Design the short shaft between a gearmotor and a bevel pinion. Count from the apex of the bevel gears towards the motor.

The pinion has a Ø16 bore with a 5 mm keyway and a 1.2 mm chamfer at its back; its teeth are centred at 84 and its back stands at 110. Two 6008 bearings (40 × 68 × 15) lie at 157 to 172 and 198 to 213, with a spacer between them, clamped by an M40 × 1.5 lock nut from the motor's side. A Ø50 housing bore surrounds the shaft from 142 to 154. The motor's shaft, Ø22 with a 6 mm key, reaches from 233 in to 193, and has a Ø25 shoulder beyond 233. At assembly your shaft is slid up to 2 mm either way to set the gears, while the motor stays.

Torque 30.5 N m at 172 rpm, with a start at each tool change; the teeth push sideways with 1.9 kN. 600 a year.

The pinion's bore limits the shaft to Ø16 just where the tooth force bends it. At the shoulder, 26 mm from the middle of the teeth, 1.9 kN makes 50 N m and about 125 MPa. The keyed section is stressed about as much, and torsion adds 38 MPa. As the shaft turns, the bending reverses, so I choose tempered 42CrMo4 and a 1 mm fillet at that shoulder. It is turned from bar, with ground seats.

From the pinion's back the shaft grows at once to Ø32, then to a Ø46 collar that stops the first bearing and passes the Ø50 bore. The bearing seat is 40.012, followed by a relief and the nut's thread.

The motor's shaft plugs into a keyed Ø22 socket under the rear bearing and the thread, which saves a coupling. The socket is 44 deep, with a Ø29 recess at its bottom for the slotting tool's chips. The shaft ends at 230, so it can move 2 mm and still clear the motor's shoulder.

CAD program (OpenSCAD, mm):

```openscad
// Pinion shaft. Carries the pinion against a shoulder, and has a keyed socket for the gearmotor.

$fn = 96;
eps = 0.01;

K5 = 0.012;
CASE_X0 = -102;
CAM_X = 50;
MOTOR_X = -188;
PINION_BACK = 110;
PINION_BORE = 16;
PINION_HUB = 32;
SLEEVE_TRAVEL = 2;
PINION_SEAT = CAM_X - CASE_X0 + 3 + SLEEVE_TRAVEL;
PINION_END = CAM_X - MOTOR_X - 6 - SLEEVE_TRAVEL;

PINION_KEY = [5, 5, PINION_BACK - 25, PINION_BACK - 3];  // width, floor, z0, z1
PINION_NOSE = [PINION_BORE - 0.01, PINION_BACK - 34, PINION_BACK];  // diameter, z0, z1
PINION_RELIEF = [37.7, PINION_SEAT + 54, PINION_SEAT + 57];
PINION_JOURNAL = 40 + K5;
MOTOR_SOCKET = 22;
SOCKET_KEYWAY = [6, 13.8];  // width, height from the axis; keyed hub 22
SOCKET_RELIEF = [29, PINION_END - 44, PINION_END - 39];  // takes the slotter's chips

lead = 1;         // chamfer at both ends
nose_fillet = 1;  // at the pinion's shoulder

module bore(d, z0, z1) {
    translate([0, 0, z0]) cylinder(d = d, h = z1 - z0);
}

// A round-ended keyway on the +x side of a shaft.
module key_seat(width, floor, z0, z1) {
    translate([floor, 0, 0])
        rotate([90, 0, 90])
            linear_extrude(20)
                hull()
                    for (z = [z0 + width / 2, z1 - width / 2])
                        translate([0, z]) circle(d = width);
}

// The turned shaft, with its thread relief and shoulder fillet.
module turned_shaft() {
    nose = PINION_NOSE[0] / 2;
    start = PINION_NOSE[1];
    shoulder = PINION_NOSE[2];
    end = PINION_END;

    rotate_extrude()
        polygon(concat(
            [[0, start], [nose - lead, start], [nose, start + lead]],
            [for (a = [180 : -5 : 90])
                [nose + nose_fillet + nose_fillet * cos(a),
                 shoulder - nose_fillet + nose_fillet * sin(a)]],
            [
                [PINION_HUB / 2, shoulder],
                [PINION_HUB / 2, PINION_SEAT - 10],
                [46 / 2, PINION_SEAT - 10],
                [46 / 2, PINION_SEAT],
                [PINION_JOURNAL / 2, PINION_SEAT],  // two 6008
                [PINION_JOURNAL / 2, PINION_RELIEF[1]],
                [PINION_RELIEF[0] / 2, PINION_RELIEF[1]],
                [PINION_RELIEF[0] / 2, PINION_RELIEF[2]],
                [40 / 2, PINION_RELIEF[2]],
                [40 / 2, end - lead],
                [40 / 2 - lead, end],
                [0, end]
            ]
        ));
}

difference() {
    turned_shaft();
    key_seat(PINION_KEY[0], PINION_KEY[1], PINION_KEY[2], PINION_KEY[3]);
    bore(MOTOR_SOCKET, SOCKET_RELIEF[2] - eps, PINION_END + eps);
    bore(SOCKET_RELIEF[0], SOCKET_RELIEF[1], SOCKET_RELIEF[2]);
    translate([0, -SOCKET_KEYWAY[0] / 2, SOCKET_RELIEF[2] - eps])
        cube([SOCKET_KEYWAY[1], SOCKET_KEYWAY[0], PINION_END - SOCKET_RELIEF[2] + 2 * eps]);
}
```
